A zoom camera of 0.26 kg tilts about an axis through its middle but is held from one side only, and this part joins it to the tilt shaft. Distances are from the tilt axis and from the face of the belt pulley that bolts to the part. The shaft has a 7.95 mm pilot and needs three M3 studs at 10.5 mm radius.

The camera is 50 mm wide, with its middle 28 mm from the pulley's face. Its flat mounting face lies 31.5 mm from the axis and has M2 holes 21 mm toward the rear and 8.5 toward the front, 7 mm either side of the camera's middle. The case is open along the edge next to the upright: the mounting face ends 0.9 mm short of the camera's side, and the side 1.2 mm short of the face. Everything that tilts must stay within 59 mm of the axis, where a motor's pocket begins. The drive works indoors, sometimes in damp air, and 4,000 are made a year.

Shaft and camera meet the part on two faces at right angles, so a sheet with one bend joins them. It is 5052 aluminium, laser cut, bent once and anodised.

The camera's weight acts 27 mm from the middle of the upright: 2.55 N x 27 = 69 N mm. At the bend the section is 47.5 x 2 mm, so the stress is 69 / 31.7 = 2.2 MPa. That leaves ample margin for knocks, and 2 mm is thick enough to take clinch studs, which save holding nuts behind the camera.

The width of 47.5 mm leaves 9 mm beyond the camera's screws at front and rear. The upright's inner face is 1 mm from the camera's side. The bend, 2 mm in radius inside, lies in the case's open edge and runs out where the mounting face begins; a square corner would foul it. The flange reaches 52.5 mm, across nearly the whole camera, with its tips rounded by 10 mm. An 8 mm hole centres the shaft. The farthest corner stays within 45 mm of the axis.

CAD program (CadQuery, mm):

```python
"""Cradle."""

import math
import cadquery as cq

M2_CLEAR = 2.4
STUD_D = 3
TILT_BEARING = {"bore": 8, "outside": 16, "width": 5, "inner": 10.6, "face": 12.6}  # 688
CRADLE_Y, CRADLE_T, CRADLE_BEND_R = 28, 2, 2
CRADLE_FROM, CRADLE_TO, CRADLE_LOW, CRADLE_REACH, CRADLE_LOW_R, CRADLE_TIP_R = -17.5, 30, -30, 52.5, 5, 10
HUB_STUD_R, HUB_STUD_ANGLES = 10.5, (0, 120, 240)
CAM_TOP = 31.5
MOUNT_XS, MOUNT_Y = (-8.5, 21), 7


def polar(radius, angle):
    return radius * math.cos(math.radians(angle)), radius * math.sin(math.radians(angle))


HUB_SPOTS = [polar(HUB_STUD_R, a) for a in HUB_STUD_ANGLES]

fold, top = CRADLE_T + CRADLE_BEND_R, CAM_TOP + CRADLE_T
holes = [(x, CRADLE_Y + y) for x in MOUNT_XS for y in (-MOUNT_Y, MOUNT_Y)]

cradle = (
    cq.Workplane("YZ", origin=(CRADLE_FROM, 0, 0))
    .moveTo(CRADLE_LOW, 0)
    .lineTo(top - fold, 0)
    .tangentArcPoint((top, fold), relative=False)
    .lineTo(top, CRADLE_REACH)
    .lineTo(top - CRADLE_T, CRADLE_REACH)
    .lineTo(top - CRADLE_T, fold)
    .tangentArcPoint((top - fold, CRADLE_T), relative=False)
    .lineTo(CRADLE_LOW, CRADLE_T)
    .close()
    .extrude(CRADLE_TO - CRADLE_FROM)
)
cradle = cradle.edges("|Z and <Y").fillet(CRADLE_LOW_R)
cradle = cradle.edges("|Y and >Z").fillet(CRADLE_TIP_R)

bore = cq.Workplane("XY").circle(TILT_BEARING["bore"] / 2).extrude(CRADLE_T)
studs = cq.Workplane("XY").pushPoints(HUB_SPOTS).circle(STUD_D / 2).extrude(CRADLE_T)  # for clinch studs
mounts = cq.Workplane("XZ", origin=(0, top, 0)).pushPoints(holes).circle(M2_CLEAR / 2).extrude(CRADLE_T)

result = cradle.cut(bore).cut(studs).cut(mounts)
```
